- Two rows of D cells lie side by side in a battery box, in opposite directions. At one end this part joins them in series.
- It touches a plus pole, 9.5 mm wide, in one row. In the other it carries a soldered coil spring, 11 mm wide.
- Datum: the middle of a plastic wall's top edge. The wall is 3 mm thick there and 3.3 mm thick 17 mm down.
- Cell axes: 17.5 mm to each side, 9 mm below the datum.
- Upright ribs, up to 2.1 mm thick, stand on the wall's cell side 9.2 and 25.8 mm to each side. They end 1 mm below the datum.
- Behind the wall only 3 mm are free.
- A lid rib comes down to 0.6 mm above the datum.
- Cell push: 8 to 15 N on each side. Current: about 1.3 A.
- No wire is attached. 20,000 a year.

This is one stamping of 0.4 mm DC01, formed and nickel-plated, that hooks over the wall at two places. Each hook is 14 mm wide and centred on a cell's axis. Its front leg reaches 17 mm down, which covers the pole or the spring. The wall backs it, so the sheet only has to conduct.

The inner ribs stand between the two front legs, so the front is open there over 21 mm. The link runs behind the wall instead, as a strip 7.5 mm high between the back legs. Lying flat on the wall, it fits the 3 mm of room. Its section of 3 mm² adds about a milliohm, or some 1 mV at 1.3 A.

The inside gap is 3.3 mm, so the clip drops on freely and closes up on the wall's draft. The lid's rib holds it down with 0.2 mm of play.

CAD program (OpenSCAD, mm):

```openscad
// Bridge contact.

$fn = 96;

CELL_D = 34.2;
CELL_X = 17.5;
CLIP_WALL = 3;
CONTACT_T = 0.4;
CONTACT_W = 14;
CONTACT_R = 0.5;
CONTACT_GAP = 3.3;
CONTACT_FACE = 17;
CONTACT_BACK = 10;

eps = 0.01;

function arc(center, r, from, to, steps = $fn / 4) = [
    for (i = [0 : steps])
        let (a = from + (to - from) * i / steps)
            center + r * [cos(a), sin(a)]
];

// A rigid clip that hangs on the wall's top. Its face, toward +Y, lies on the wall, and takes a cell's plus pole or carries a spring.
module contact(width) {
    inner = CONTACT_GAP / 2;
    outer = inner + CONTACT_T;
    bend = inner - CONTACT_R;

    rotate([90, 0, 90])
        linear_extrude(width, center = true)
            polygon(concat(
                [[-outer, -CONTACT_BACK]],
                arc([-bend, -CONTACT_R], CONTACT_R + CONTACT_T, 180, 90),
                arc([bend, -CONTACT_R], CONTACT_R + CONTACT_T, 90, 0),
                [[outer, -CONTACT_FACE], [inner, -CONTACT_FACE]],
                arc([bend, -CONTACT_R], CONTACT_R, 0, 90),
                arc([-bend, -CONTACT_R], CONTACT_R, 90, 180),
                [[-inner, -CONTACT_BACK]]
            ));
}

gap = 2 * CELL_X - CONTACT_W;

module notch() {
    translate([0, eps, 0])
        rotate([90, 0, 0])
            linear_extrude(CLIP_WALL + eps)
                offset(r = 1)
                    square([gap - 2, CONTACT_BACK / 2 - 2], center = true);
}

module front() {
    translate([-gap / 2, 0, -CELL_D])
        cube([gap, CELL_D, 2 * CELL_D]);
}

difference() {
    contact(2 * CELL_X + CONTACT_W);
    notch();
    front();
}
```
